Where two sections of a robot arm meet, radial screws and a narrow gap would collect dirt. This part covers both.

1. It lies in a groove round a port 149 mm across. The groove's floor is 146 mm across and 11 mm wide, and it is open at the port's end face, the datum.
2. Eight countersunk M4 heads lie just below the floor.
3. Past the end face there is a 1 mm gap to the next housing or tube, up to 152 mm across. At some seams this neighbour turns, so the part must not touch it.
4. It goes on last, over a housing about 570 mm round, and comes off by hand for service.
5. It is wiped with disinfectant and may meet gear grease.
6. We need 150 a year.

It has to stretch over 570 mm and then sit on a floor 459 mm round, at least 24%, so only rubber will do. NBR stands up to the grease. A plain ring needs just a simple press mould, which 150 a year can carry.

The bore is 142 mm, 4 mm under the floor's 146 mm, so that the ring grips without glue and peels off by hand. It is 2.25 mm thick and stands about 0.7 mm above the port, where a finger can catch it. A bore only 0.5 mm under the floor would not grip surely: a press-moulded bore of this size varies by about 0.7 mm either way, so some rings would lie loose. At 142 mm the ring is stretched by 2.8% in its groove, with the widest bore still by 2.3%, and by 28% on its way over the housing, which NBR bears.

Its width is 11.7 mm as moulded. Stretched by 2.8%, the ring narrows by 0.16 mm in its groove, and so covers the whole groove plus about half of the gap. The other 0.5 mm or so is left open so that a turning housing does not rub. To leave only 0.2 mm would be too little: a moulded width varies by about 0.25 mm either way, so a wide ring would touch. As it is, the widest ring still leaves about 0.2 mm. The ring therefore keeps out wipes and drips but is no watertight seal. Both outer edges are rounded by 0.5 mm so that cloths do not snag. The model below shows the ring as moulded, before it is stretched.

CAD program (CadQuery, mm):

```python
"""Large seam ring."""

import cadquery as cq

SEAM_GAP = 1  # between a port and the housing that turns in front of it
BAND_DEPTH = 1.5
port_r = 74.5
band = 11

inner = port_r - BAND_DEPTH - 2  # as moulded: stretched by 2.8% over its groove, it grips
outer, top = inner + 2.25, SEAM_GAP - 0.3  # stretched, it narrows and leaves about 0.5 of the gap open

result = (
    cq.Workplane("XY", origin=(0, 0, -band))
    .circle(outer)
    .extrude(band + top)
    .edges("%CIRCLE")
    .fillet(0.5)
    .faces(">Z")
    .workplane(origin=(0, 0, top))
    .hole(2 * inner)
)
```
